Wanted: a small piece that holds a finger's pawl off its teeth after the finger has been bent fully, and lets it drop once the finger is straight. 400 a year.

Knuckle centre is zero, X to the tip, Z to the back, mm; all of this rides in the finger. The piece turns on a 1.5 pin at (21.3, -4.4). The pawl's lever turns on (27, 3.3) and has a 1.8 peg, at (21.5, 3) when the pawl is in a tooth. The teeth are clear once the lever has lifted 10 degrees; it has room for about 15. A spring of under 1 N presses the peg down. Each passing tooth lifts the peg for a moment; a lug on the finger's wall, its face from (18.5, -1.1) to (17.9, 0.1), then stops the piece's rear edge 3 degrees behind its place in a straight finger.

The trigger is a channel in the fixed track: 1.4 wide, floor at radius 15.2. Seen from the finger, one end arrives at -12.9 degrees when it is straight, the other at -10.5 when fully bent. Both positions must be stable. Wet and grit.

Two stable positions without another spring means a cam that the peg's own spring holds either way. The forces are around 1 N, so a flat piece will do, laser cut from hard 301 strip 1 mm thick. That leaves 0.2 mm a side in the channel. Only the pin hole is reamed, to 1.6 mm.

The toe reaches 6.25 mm from the pin, which keeps it 0.3 mm off the channel's floor, and ends square, 1.3 mm wide. The channel's ends swing it through 22 degrees. The head has a low seat, where the pawl is free to enter a tooth, then a ramp to a crest at 12 degrees of swing, which lifts the lever 14.5 degrees. Behind the crest it falls to a second seat that holds the lever at 11.5 degrees, clear of the teeth. The peg has to climb to leave that seat, so it stays until the track knocks it back. Both seats run on a few degrees for tolerance.

The part in OpenSCAD (millimetres):

```openscad
/*
Release prop. The toe runs in the track's channel. The head is a cam: a low seat, a ramp, and a long fall behind the crest; both seats have travel to spare.
Drawn flat about the pin's centre, as it stands in a straight finger: X to the tip, Y to the back of the finger.
*/

$fn = 96;
eps = 0.01;

LEAD_IN = 0.3;
PIN_D = 1.5;
PIN_PLAY = 0.1;
PIN_HOLE = PIN_D + PIN_PLAY;
LEVER_PIVOT = [27, 3.3];
// lever angles on the prop's low seat, notch and crest
LIFT_IDLE = -1.5;
LIFT_HELD = 11.5;
LIFT_CREST = 14.5;
PEG = [21.5, 3];
PEG_D = 1.8;
PROP_PIVOT = [21.3, -4.4];
PROP_T = 1;
PROP_HUB_R = 1.7;
PROP_SWING = 22;  // the toe is driven 1 mm past the crest
PROP_CREST = 12;
PROP_SPARE = 4;
TOE_L = 5.7;
TOE_R = 0.55;
TOE_W = 1.3;  // the toe's square end is too wide to stray into a ratchet notch

function polar(r, angle, start = [0, 0]) = start + r * [cos(angle), sin(angle)];

function heading(a, b) = atan2(b[1] - a[1], b[0] - a[0]);

function turned(point, angle, about = [0, 0]) =
    polar(norm(point - about), heading(about, point) + angle, about);

// Heading from a circle's centre to where a line from point touches it, on the left (1) or right (-1).
function tangent(centre, r, point, side) =
    heading(centre, point) + side * acos(r / norm(point - centre));

// Where the lever's peg lies on the prop, from the prop's pivot.
function peg_on_prop(swing, lift) =
    turned(turned(PEG, -lift, LEVER_PIVOT) - PROP_PIVOT, swing);

function beside(peg, angle, more = 0) =
    polar(PEG_D / 2 + more, heading([0, 0], peg) + angle, peg);

module disc(r, at = [0, 0]) {
    translate(at) circle(r);
}

// Two circles joined by their tangents.
module drop(a, ra, b, rb) {
    hull() {
        disc(ra, a);
        disc(rb, b);
    }
}

r = PEG_D / 2;
toe = polar(TOE_L, heading(PROP_PIVOT, [0, 0]) + PROP_SWING / 2);
first = peg_on_prop(-PROP_SPARE, LIFT_IDLE);
idle = peg_on_prop(0, LIFT_IDLE);
top = peg_on_prop(PROP_CREST, LIFT_CREST);
held = peg_on_prop(PROP_SWING + PROP_SPARE, LIFT_HELD);
crest = beside(top, 180);

module profile() {
    difference() {
        union() {
            drop([0, 0], PROP_HUB_R, toe, TOE_R);
            rotate(heading([0, 0], toe))
                translate([0, -TOE_W / 2])
                    square([TOE_L + TOE_R, TOE_W]);
            polygon([
                [1.2, 0],
                beside(first, -110, 0.5),
                first,
                idle,
                polar(r, tangent(idle, r, crest, 1), idle),
                crest,
                polar(r, tangent(held, r, crest, -1), held),
                held,
                // the rear edge of its head
                beside(held, 130, 0.2),
                [-1.2, 0]
            ]);
        }
        drop(first, r, idle, r);
        disc(r, held);
    }
}

module pin_hole() {
    sink_r = PIN_D / 2 + LEAD_IN;
    translate([0, 0, -eps])
        cylinder(h = PROP_T + 2 * eps, d = PIN_HOLE);
    translate([0, 0, PROP_T - sink_r])
        cylinder(h = sink_r + eps, r1 = 0, r2 = sink_r + eps);
}

difference() {
    linear_extrude(PROP_T) profile();
    pin_hole();
}
```
